- Anchors the M6 screw that lifts a motor to tension its belt.
- Stands on the aluminium floor of a belt housing, which is 16 mm thick. Datum: that floor and the motor's axis at its nominal height.
- The screw is vertical, 6.5 mm off the floor, and pushes on a plate's edge 60 mm below the axis. That edge can drop by 3 mm.
- A lock nut and the screw's head sit below the block and need a spanner. For its jaws the floor has a recess there, 40 x 16.5 mm and 7 mm deep, which starts at the block's lower edge.
- The belt's two runs pass 30 mm either side of the screw, from 15 mm off the floor.
- Force: 2 x 190 N from the belt, plus some 60 N of weight.
- Set at assembly and at belt changes; 500 a year.

A thread that is turned under load at every belt change should be in steel, not in the aluminium floor. A piece of S235 flat bar is enough: sawn to 36 mm, drilled and tapped in a jig, tumbled and zinc plated.

The section is 16 x 12 mm. The M6 thread runs through the 16 mm, so the screw is long guided and carries its 440 N easily. It lies 6.5 mm above the foot, which leaves 2.5 mm of steel over it.

Two M5 screws, 22 mm apart, hold the block down on either side of the thread. The push tries to tip it: 440 N x 6.5 mm = 2.9 Nm. Over the 8 mm from the screws to the block's edge, that is about 360 N, shared by both.

The block is low and short enough to stay between the belt's runs, and its M5 heads do too.

The model, in build123d:

```python
"""Jack block. Its screw lifts nut plate and motor until the belt has 190 N a strand (a run then sounds at 185 Hz)

The origin is the middle of its foot, 72 mm below the motor's axis. Z points away from the housing's floor, Y up to the motor.
"""

from build123d import *

CLEAR = {4: 4.5, 5: 5.5, 6: 6.6, 8: 9, 10: 11}
JACK_M = 6
JACK_AXIS = 6.5
JACK_BLOCK_L, JACK_BLOCK_W, JACK_BLOCK_H = 36, 16, 12
JACK_BLOCK_M = 5
JACK_BLOCK_PITCH = 22
UP = (Align.CENTER, Align.CENTER, Align.MIN)


def top_plane(height, z):
    """Square to Y at this height, looking up; its origin is z off the floor."""
    return Plane((0, height, z), x_dir=(0, 0, 1), z_dir=(0, 1, 0))


with BuildPart() as block:
    Box(JACK_BLOCK_L, JACK_BLOCK_W, JACK_BLOCK_H, align=UP)
    with GridLocations(JACK_BLOCK_PITCH, 0, 2, 1):
        Hole(CLEAR[JACK_BLOCK_M] / 2)
    with Locations(top_plane(0, JACK_AXIS)):
        Hole(JACK_M / 2)

result = block.part
```
